Each jaw of a crate gripper swings on a steel tube, 50 mm outside and 42 mm inside, and we need the journal that closes each end of it. A gripper has four, so 1,600 a year.

Take the tube's end face as z = 0, counting outward. The bearing is a bought block with a 25 mm bore. Its middle is at z = 35 mm, its inner ring runs from z = 20.7 to 54.8, and two grub screws in the ring clamp the journal near the outer end. The ring's outside is 33.7 mm.

The jaw swings by about 20°, several times a minute. The worst load is 2 kN across the bearing, when one air cylinder has failed and the other stalls. No torque leaves the tube through this part.

Tube and bearing want two different diameters, so this is a stepped piece, turned from S355 bar, which is strong enough and welds readily to the tube.

A spigot of 41.6 mm, 10 mm long, enters the 42 mm bore with 0.2 mm of play all round and centres the stub for welding. Next comes an 8 mm collar of 50 mm, flush with the tube. A 32 mm step leads down to the journal of 24.98 mm, which slides into the ring and runs to z = 60, 5 mm past it.

The journal starts at z = 13.5, 7 mm short of the ring. The grub screws, not the shoulder, therefore set the position, and errors in the tube's length do no harm. At that shoulder 2,000 N × 21.5 mm = 43 N m gives 28 MPa, and a 1.5 mm fillet eases the corner.

CAD program (build123d, mm):

```python
"""Jaw stub. z = 0 is the tube's end face, but z counts into the tube here: the journal ends at z = -60, the spigot at z = 10."""

from build123d import *

JAW_SHAFT_D = 50
JAW_SHAFT_WALL = 4
JAW_STUB_D, JAW_STUB_L, JAW_STUB_SHOULDER = 25, 60, -13.5
JAW_STUB_FILLETS = {JAW_STUB_SHOULDER: 1.5}
WELD_GAP = 0.2


def lathe(points):
    """A body of revolution about z from (radius, z) corners."""
    return Solid.revolve(Face(Wire.make_polygon([(r, 0, z) for r, z in points])), 360, Axis.Z)


def contour(start, *steps, edge=0.5, inside=False):
    """Radius and z along steps (diameter, z of its end), with every outside edge broken."""
    way, points = -1 if inside else 1, []
    for k, (d, end) in enumerate(steps):
        r, before, after = d / 2, steps[k - 1][0] if k else -way * 999, steps[k + 1][0] if k + 1 < len(steps) else -way * 999
        points += [(r - way * edge, start), (r, start + edge)] if way * (d - before) > 2 * edge else [(r, start)]
        points += [(r, end - edge), (r - way * edge, end)] if way * (d - after) > 2 * edge else [(r, end)]
        start = end
    return points


def turned(profile):
    outer, inner = profile
    return lathe(outer + (inner[::-1] or [(0, outer[-1][1]), (0, outer[0][1])]))


SLIP = 0.02  # comes off each shaft that slides into its seat
JAW_STUB = contour(-JAW_STUB_L, (JAW_STUB_D - SLIP, JAW_STUB_SHOULDER), (32, -8), (JAW_SHAFT_D, 0), (JAW_SHAFT_D - 2 * (JAW_SHAFT_WALL + WELD_GAP), 10)), []


def round_shoulders(piece, fillets):
    for level, radius in fillets.items():
        fillet(piece.edges().filter_by(GeomType.CIRCLE).filter_by_position(Axis.Z, level - 0.1, level + 0.1).sort_by(SortBy.RADIUS)[0], radius)


with BuildPart() as stub:
    add(turned(JAW_STUB))
    round_shoulders(stub, JAW_STUB_FILLETS)

result = stub.part
```
